A digital video unit needs a place inside the electronics bay of a camera drone. Datum: shelf centre, x right, y forward.

- The shelf hangs from four posts, 3.5 mm across, with M2 threads in their lower ends, at the corners of a 35.4 mm square.
- The video unit sits on M2 screws in a 25.5 mm square. It weighs up to 50 g, or 2 N at 4 g.
- Antenna leads run aft from the unit and must be tied down just behind the shelf.
- Standoffs 5 mm across pass at (±22, -22.7) and (±22, 33.6); do not touch them.
- The bay floor is 8 mm below the shelf, and leads pass there, so nothing should stick out underneath at the posts.
- As light as practical.
- Yearly need: 200.

The load is only 2 N, so the fixing screws set the thickness. An M2 countersink 4.48 mm wide goes 1.14 mm deep. In 2 mm sheet this leaves 0.86 mm under the head and keeps the underside flush. Phenolic laminate is light, does not conduct, and can be routed to this outline.

The plate is a 35.4 mm square with the post holes on its corners. Round ears of 2.75 mm radius surround them, which leaves 0.5 mm outside each screw head. The rear ears pass the standoffs with 1.3 mm to spare, so they could not grow much. Fillets of 2 mm join the ears to the edges.

The video unit has four plain 2.2 mm holes. A tongue 8 mm wide runs aft to 27.5 mm from the centre, almost 10 mm past the edge, and the antenna leads are tied to it.

The model, in CadQuery:

```python
"""Front shelf."""

import cadquery as cq

M2_CLEAR = 2.2
M2_SINK = 4.48
EAR_BLEND = 2
SHELF_T, SHELF_PITCH = 2, 35.4
SHELF_EAR = 2.75
VIDEO_PATTERN = 25.5  # 25.5 mm M2 video unit pattern
TONGUE_W, TONGUE_REACH = 8, 27.5
CORNERS = ((1, 1), (-1, 1), (-1, -1), (1, -1))  # front right, front left, rear left, rear right


def four(x, y):
    return [(sx * x, sy * y) for sx, sy in CORNERS]


SHELF_HOLES = four(SHELF_PITCH / 2, SHELF_PITCH / 2)
VIDEO_HOLES = four(VIDEO_PATTERN / 2, VIDEO_PATTERN / 2)

shelf = (
    cq.Workplane("XY")
    .rect(SHELF_PITCH, SHELF_PITCH)
    .extrude(SHELF_T)
    .pushPoints(SHELF_HOLES)
    .circle(SHELF_EAR)
    .extrude(SHELF_T)
    # a tongue to tie the antenna leads to
    .moveTo(0, -TONGUE_REACH / 2)
    .rect(TONGUE_W, TONGUE_REACH)
    .extrude(SHELF_T)
    .edges("|Z")
    .fillet(EAR_BLEND)
)

shelf = (
    shelf.faces(">Z")
    .workplane(origin=(0, 0, 0))
    .pushPoints(VIDEO_HOLES)
    .hole(M2_CLEAR)
    # holes that enter from below
    .faces("<Z")
    .workplane(origin=(0, 0, 0))
    .pushPoints(SHELF_HOLES)
    .cskHole(M2_CLEAR, M2_SINK, 90)
)

result = shelf
```
